A folding magnifier's lens frame turns on a bridge, and this part is the frame's half of the hinge. 400 a year.

Datum: hinge axis, Z = 0 where the bridge's eye bears, X straight outward from the lens.

- The frame is a ring of 20 mm outside radius and 1 mm thick, centred at X = -21.65, its outer face at Z = +2.4. This part is fixed to it for good.
- A 2.3 mm journal passes through. Disc springs with a 2.36 mm bore press on the far end with about 70 N.
- The eye carries a dog 0.8 mm high and 80 degrees long, whose leading face reaches out to 2.3 mm radius. Folded, that face is at -115 degrees; it must turn 90 degrees to a stop at -25.
- The stop takes 333 N mm without yielding.
- The eye must not rock.
- It must locate itself in height and turn when it is fixed.

Stop and joint both carry the full 333 N mm, and the part is silver-soldered to the frame. I use hard stainless 304, which the torch hardly softens.

The notch for the dog is half a circle: 80 degrees of dog, 90 of swing and 10 to spare. It is 0.8 mm deep, so the dog bears on its floor while the eye bears beside it, and the eye can't rock. A plain 3.3 mm barrel gives little stop face, so a nose carries it out to 2.3 mm radius. The face is then 0.9 mm², at about 210 MPa.

The foot is a saddle of 20 mm radius, 4 mm wide along the rim, which sets the turn. A lip 0.3 mm thick hooks 0.7 mm over the frame's face and sets the height. That makes the knuckle 2.7 mm long. The bore is 2.35 mm.

Bore, bearing face, notch and sole are cut in one set-up on the end of a rod. It is then parted off and ground to length.

The model, in FreeCAD:

```python
"""Rim knuckle. Its foot saddles the rim on -X, which sets its turn, and its lip sets its height; the eye bears on z = 0."""

from math import acos, cos, degrees, radians, sin
import FreeCAD as App
import Part
from FreeCAD import Vector

RIM_D = 40
RIM_W = 3.5
RIM_GAP = 0.2
BARREL_D = 3.3
JOINT_Z = 1.2
HEEL, TOE = 1.3, 2.7  # the knuckle's foot, to each side of the pivot
LIP_L, LIP_T = 0.7, 0.3  # the knuckle hooks over the rim's face
DOG_H = 0.8
STOP_TURN = -25  # the open stop's face, from straight outward
NOSE_R, NOSE_ARC = 2.3, 14  # noses on dog and knuckle widen that face to 0.9 mm2: 210 MPa at 333 N mm
PIVOT_BORE = 2.35
RIM_R, BARREL_R = RIM_D / 2, BARREL_D / 2
RIM_Z = (RIM_W + RIM_GAP) / 2
PIVOT_R = RIM_R + BARREL_R
KNUCKLE_L = RIM_Z + RIM_W / 2 + LIP_T - JOINT_Z


def polar(r, angle):
    return Vector(r * cos(radians(angle)), r * sin(radians(angle)), 0)


def barrel(turn):
    """Section of an eye or a knuckle: round, with a blunt nose from that angle on."""
    flank = degrees(acos(BARREL_R / NOSE_R))
    start = polar(BARREL_R, turn + NOSE_ARC + flank)
    end = polar(BARREL_R, turn - flank)
    arc = Part.Arc(start, polar(BARREL_R, turn + NOSE_ARC / 2 + 180), end).toShape()
    nose = Part.makePolygon([end, polar(NOSE_R, turn), polar(NOSE_R, turn + NOSE_ARC), start])
    return Part.Face(Part.Wire([arc] + nose.Edges))


foot = Part.Face(
    Part.makePolygon(
        [
            Vector(0, HEEL, 0),
            Vector(-BARREL_R - LIP_L, HEEL, 0),
            Vector(-BARREL_R - LIP_L, -TOE, 0),
            polar(NOSE_R, STOP_TURN),
            Vector(0, HEEL, 0),
        ]
    )
).extrude(Vector(0, 0, KNUCKLE_L))
rim = Part.makeCylinder(RIM_R, KNUCKLE_L - LIP_T, Vector(-PIVOT_R, 0, 0))
dog_space = Part.makeBox(2 * TOE, 2 * TOE, DOG_H, Vector(-TOE, -2 * TOE, 0)).rotated(
    Vector(0, 0, 0), Vector(0, 0, 1), STOP_TURN
)
bore = Part.makeCylinder(PIVOT_BORE / 2, KNUCKLE_L)

knuckle = barrel(STOP_TURN).extrude(Vector(0, 0, KNUCKLE_L)).fuse(foot).removeSplitter()
knuckle = knuckle.cut(rim).cut(dog_space).cut(bore).removeSplitter()

result = knuckle
Part.show(result)
```
